Two halves of a pair of binoculars fold on this part, and the focus spindle, 3.95 mm thick, turns inside it.

Take the lower face of the knuckle stack as zero. The stack is 23.7 mm high, bored 8 mm up to 19.5. Above that, the right half has a slot 6.2 mm wide, in which the part must not turn. On top come a 1.2 mm washer, two disc springs that fill 1.0 mm when set, and an M6 x 0.5 nut 3 mm high. They clamp the stack with 150 N, and this sets the folding friction.

The spindle's 8 mm collar bears on the lower end under 18 N, and the knob spring's washer rests on the upper end at 30.5. Below the stack there is a round space of 12.5 mm.

The fitter must be able to hold the part from below while setting the nut. Outdoor use; 100,000 a year.

A long bore, a fine thread and a bearing face in one round piece suit brass bar on an automatic lathe. At 18 N and a finger's speed it also runs well enough on the brass spindle, and it doesn't rust.

The body is 7.96 mm in the 8 mm knuckles, with a 4 mm bore. An 11.5 mm flange, 1.5 mm thick, carries the stack from below. Two flats 6.1 mm apart sit in the right half's slot.

The M6 x 0.5 thread starts behind a relief 5.3 mm across. That ring is the weakest section: 150 N on 9.5 mm² gives 16 MPa, which is little for brass.

The flats bear on plastic and shouldn't take the tightening torque as well. So the lower end has a 5 mm hexagon socket, 3 mm deep, for a key. It is broached over a 5.1 mm pilot bore, which leaves only the corners to cut.

The part in FreeCAD (millimetres):

```python
"""Hinge pin. The lower face of the knuckle stack lies at z = 21, and z points up."""

import math
import FreeCAD as App
import Part
from FreeCAD import Vector

KNUCKLE_Z = 21
PIN_D, PIN_FLAT, PIN_FLANGE_D, PIN_FLANGE_T, PIN_SHOULDER_Z, PIN_TOP_Z = 8, 3.05, 11.5, 1.5, 44.3, 51.5
KEY_Z = 40.5
PIN_FIT = 0.04
PIN_THREAD = 6
PIN_RELIEF = (5.3, 1.2)
PIN_FLAT_Z, PIN_FOOT_Z = KEY_Z - 0.4, KNUCKLE_Z - PIN_FLANGE_T
HEX_AF, HEX_DEEP, HEX_PILOT = 5, 3, (5.1, 4.5)  # a 5 mm hexagon key holds the pin while its nut is set
SPINDLE_D = 4


def turned(*profile):
    """A round body from its (radius, z) outline."""
    points = [Vector(radius, 0, z) for radius, z in profile]
    face = Part.Face(Part.makePolygon(points + points[:1]))
    return face.revolve(Vector(0, 0, 0), Vector(0, 0, 1), 360)


r, thread, relief = (PIN_D - PIN_FIT) / 2, PIN_THREAD / 2, PIN_RELIEF[0] / 2
pin = turned(
    (SPINDLE_D / 2, PIN_FOOT_Z),
    (PIN_FLANGE_D / 2, PIN_FOOT_Z),
    (PIN_FLANGE_D / 2, KNUCKLE_Z),
    (r, KNUCKLE_Z),
    (r, PIN_SHOULDER_Z - 0.5),
    (r - 0.5, PIN_SHOULDER_Z),
    (relief, PIN_SHOULDER_Z),
    (relief, PIN_SHOULDER_Z + PIN_RELIEF[1]),
    (thread, PIN_SHOULDER_Z + PIN_RELIEF[1]),
    (thread, PIN_TOP_Z - 0.3),
    (thread - 0.3, PIN_TOP_Z),
    (SPINDLE_D / 2, PIN_TOP_Z),
)

flats = [
    Part.makeBox(2, PIN_D, 10, Vector(x, -PIN_D / 2, PIN_FLAT_Z))
    for x in (PIN_FLAT, -PIN_FLAT - 2)
]

pilot_r, pilot_end = HEX_PILOT[0] / 2, PIN_FOOT_Z + HEX_PILOT[1]
pilot = turned(
    (0, PIN_FOOT_Z),
    (pilot_r, PIN_FOOT_Z),
    (pilot_r, pilot_end),
    (pilot_r - math.tan(math.radians(59)), pilot_end + 1),
    (0, pilot_end + 1),
)

hex_r = HEX_AF / math.cos(math.pi / 6) / 2
corners = [
    Vector(hex_r * math.cos(i * math.pi / 3), hex_r * math.sin(i * math.pi / 3), PIN_FOOT_Z)
    for i in range(6)
]
hexagon = Part.Face(Part.makePolygon(corners + corners[:1])).extrude(Vector(0, 0, HEX_DEEP))

result = pin.cut(flats).cut(pilot).cut(hexagon).removeSplitter()
Part.show(result)
```
